The pilot has to see from a distance which way a parked drone points. We want a coloured mark at the nose end of each landing skid, next to the rubber end cap.

The skid is a 16 mm round tube. The cap is soft, 24 mm across with a 15.3 mm bore before it is pushed on, and its open end lies 191 mm from the skid's middle; behind that the tube is bare for more than 150 mm. The mark goes on by hand over the tube's end, before the cap. It must stay where it is put through vibration and 3 g landings, without anything that could scratch the tube's coating. It shouldn't stand out beyond the cap, which is there to take the ground. 100 a year.

A ring that grips by its own stretch needs no fastening and cannot scratch the tube. Silicone keeps a bright colour outdoors and stretches easily over the tube's end, so I cut the rings in red from sheet. A laser does this without any tool to pay for.

The bore is 15.3 mm, 0.7 mm under the skid's 16 mm. That is about 4.6 % of stretch, enough to hold a ring of a few grams. The outside is 24 mm, as on the loose cap. Both swell alike on the tube, so the two read as one end piece and the ring doesn't meet the ground first. The ring is 6 mm wide, which makes a clear band and keeps it from rolling along the tube. Pushed up against it, the cap closes off the front.

The model, in FreeCAD:

```python
"""Skid collar."""

import FreeCAD as App
import Part
from FreeCAD import Vector

RUBBER_GRIP = 0.7  # rubber pieces are this much tight on their seats
SKID_D = 16
COLLAR_D, COLLAR_T = 24, 6

d = COLLAR_D
wall = (COLLAR_D - SKID_D + RUBBER_GRIP) / 2
length = COLLAR_T

pipe = Part.makeCylinder(d / 2, length)
pipe = pipe.cut(Part.makeCylinder(d / 2 - wall, length))

result = pipe
Part.show(result)
```
